- Connects a matching board to the pin of a vacuum feedthrough that feeds a plasma electrode.
- Pin: horizontal M4 stud of soft nickel. The strap lies against the rear face of a nut on it, and a second nut, 7 mm across flats, clamps it. That face and the pin's axis are the datum.
- Board: horizontal, its underside 21.2 mm above the axis. An M3 terminal there, 14.35 mm behind the nut's face and straight above the pin's line, takes a screw from below.
- Position error between pin and board: up to 0.3 mm along the pin. The strap may push the pin with 5 N at most.
- Electrical: 13.56 MHz, 810 V peak at worst into 18 pF.
- An earthed wall stands 12.4 mm ahead of the nut's face.
- Still air, about 40 °C. It must come off with hand tools.
- 300 a year, no press tools.

Two screw points at right angles, with high-frequency current between them, suit a bent strip. It is laser-cut from 0.5 mm copper, bent once to 90° and silver-plated.

At 13.56 MHz, 18 pF is 652 Ω, so the worst current is 810 / 652 = 1.2 A peak. It runs in the outer 0.02 mm of the copper, so surface counts and thickness doesn't. A strip 10 mm wide has 21 mm of edge all round.

The thin sheet also spares the pin. The nuts hold the upright leg's lower end square, and the bend at most does the same for its upper end. Over the 21.2 − 3.5 = 17.7 mm above the nut, its stiffness is then at most 12 × 120,000 × 0.104 / 17.7³ = 27 N/mm, and a 0.3 mm error could push with 8 N, over the limit. The upper hole has 0.2 mm of play each way, so the strap must be laid against the first nut before the M3 screw is tightened, and the second nut comes last. The 0.1 mm that is left pushes with 2.7 N at most. At 1 mm thick it would be eight times that.

The lower hole is 4.3 mm for the stud and the upper one 3.4 mm for the M3 screw. Each leg runs 5 mm past its hole's centre, so the 7 mm nut seats fully. The 1 mm inside bend lies well clear of both.

The model, in FreeCAD:

```python
"""RF strap, drawn upside down: z = 0 lies against the board's underside and z runs down to the pin; x = 0 lies against the nut's rear face."""

import math

import FreeCAD as App
import Part
from FreeCAD import Vector

M3_CLEAR = 3.4
M4_CLEAR = 4.3
KF_WEB = 3.9
BLOCK = 76
BLOCK_T = 15
AXIS_Z = BLOCK / 2
CERAMIC_OUT = 16
SHEET, BEND_R = 1.2, 1.2
BOX_H = 72
POST_L = 10
BOARD_T = 1.6
BOARD_FACE = BOX_H - SHEET - POST_L - BOARD_T
RF_TERMINAL = (28, 0)
STRAP_T, STRAP_R, STRAP_W, NUT_T = 0.5, 1, 10, 3.2
STRAP_X = (KF_WEB - BLOCK_T) / 2 + CERAMIC_OUT + NUT_T
RF_STRAP = (RF_TERMINAL[0] - STRAP_X, BOARD_FACE - AXIS_Z, M4_CLEAR)  # reach, drop, lower hole


def fold(width, height, t=SHEET, r=BEND_R):
    """A bend that starts at x = 0 on a sheet lying on z = 0, and its upright leg."""
    outer = r + t
    c = math.sqrt(0.5)

    def point(x, z):
        return Vector(x, -width / 2, z)

    profile = Part.Wire([
        Part.Arc(point(0, 0), point(outer * c, outer - outer * c), point(outer, outer)).toShape(),
        Part.LineSegment(point(outer, outer), point(outer, height)).toShape(),
        Part.LineSegment(point(outer, height), point(r, height)).toShape(),
        Part.LineSegment(point(r, height), point(r, outer)).toShape(),
        Part.Arc(point(r, outer), point(r * c, outer - r * c), point(0, t)).toShape(),
        Part.LineSegment(point(0, t), point(0, 0)).toShape(),
    ])
    return Part.Face(profile).extrude(Vector(0, width, 0))


def strap(reach, drop, hole, offset=0):
    """A copper angle: one leg lies on z = 0, the other stands on x = 0."""
    corner = STRAP_T + STRAP_R
    leg = Part.makeBox(reach + STRAP_W / 2 - corner, STRAP_W, STRAP_T, Vector(corner, -STRAP_W / 2, 0))
    upright = fold(STRAP_W, drop + STRAP_W / 2, STRAP_T, STRAP_R)
    upright.Placement = App.Placement(Vector(corner, 0, 0), App.Rotation(Vector(0, 0, 1), 180))
    part = leg.fuse(upright).removeSplitter()
    holes = [
        Part.makeCylinder(M3_CLEAR / 2, 3 * STRAP_T, Vector(reach, offset / 2, -STRAP_T)),
        Part.makeCylinder(hole / 2, 3 * STRAP_T, Vector(-STRAP_T, -offset / 2, drop), Vector(1, 0, 0)),
    ]
    return part.cut(holes)


result = strap(*RF_STRAP)
Part.show(result)
```
